Design the replaceable edge that runs on the ground under our snow blower's head. Dealers will change it, so it should last and be simple to stock.

It lies against the underside of a 3 mm steel sill that slopes 37° down toward the front. Five M6 studs stand out of the sill in a row, 150 mm apart, the middle one on the machine's centre. The sill ends 12 mm ahead of the studs. Its underside, if carried on, would meet the ground 29 mm ahead of them. Side plates stand 676 mm apart.

The edge scrapes asphalt and concrete at up to 3 km/h and can be pushed against a kerb with 1,500 N. 120 a year for new machines, plus spares.

Abrasion decides the material: 450 HB wear steel, 4 mm thick, laser cut and left flat, since this steel is awkward to fold.

The front edge lies 24 mm ahead of the studs. With 4 mm of thickness below the sill, its lower corner then just reaches the ground. It stands 12 mm clear of the sill, so the soft sheet doesn't wear. Square to the blade, the kerb pushes with 1,500 × sin 37° = 900 N. That force pulls the edge down off the sill, so the blade bends at the studs, 24 mm back. If only 50 mm of edge takes it, less the 6.6 mm slot, the stress is 900 × 24 / (43.4 × 4² / 6) = 187 MPa. This steel yields at about 1,100 MPa.

The slots are 12 × 6.6 mm and let the blade move 6 mm in all. A new blade reaches the ground with the studs at mid-slot, so only the 3 mm forward takes up wear. The back edge is 23 mm from the studs, almost the same as the front, so the blade can be turned round, set 1 mm forward and used again, with 2 mm left to take up wear. At 664 mm long it clears each side plate by 6 mm.

The part in build123d (millimetres):

```python
"""Scraper. x points forward down the slope, from 15 mm behind the studs; z = 0 is the face that lies against the sill."""

from build123d import *

CLEAR = {3: 3.4, 4: 4.5, 6: 6.6, 8: 9, 10: 11, 16: 17}  # clearance holes
HEAD_Y = 338
SCRAPER_T, SCRAPER_W, SCRAPER_EDGE, SCRAPER_BOLT_X, SCRAPER_SLOT, SCRAPER_BOLT_STEP, SCRAPER_BOLTS = 4, 47, 39, 15, 12, 150, 5
SCRAPER_YS = [(k - (SCRAPER_BOLTS - 1) / 2) * SCRAPER_BOLT_STEP for k in range(SCRAPER_BOLTS)]

with BuildPart() as blade:
    with BuildSketch():
        with Locations((SCRAPER_EDGE - SCRAPER_W / 2, 0)):
            Rectangle(SCRAPER_W, 2 * HEAD_Y - 12)
        with Locations(*[(SCRAPER_BOLT_X, y) for y in SCRAPER_YS]):
            SlotOverall(SCRAPER_SLOT, CLEAR[6], mode=Mode.SUBTRACT)
    extrude(amount=-SCRAPER_T)

result = blade.part
```
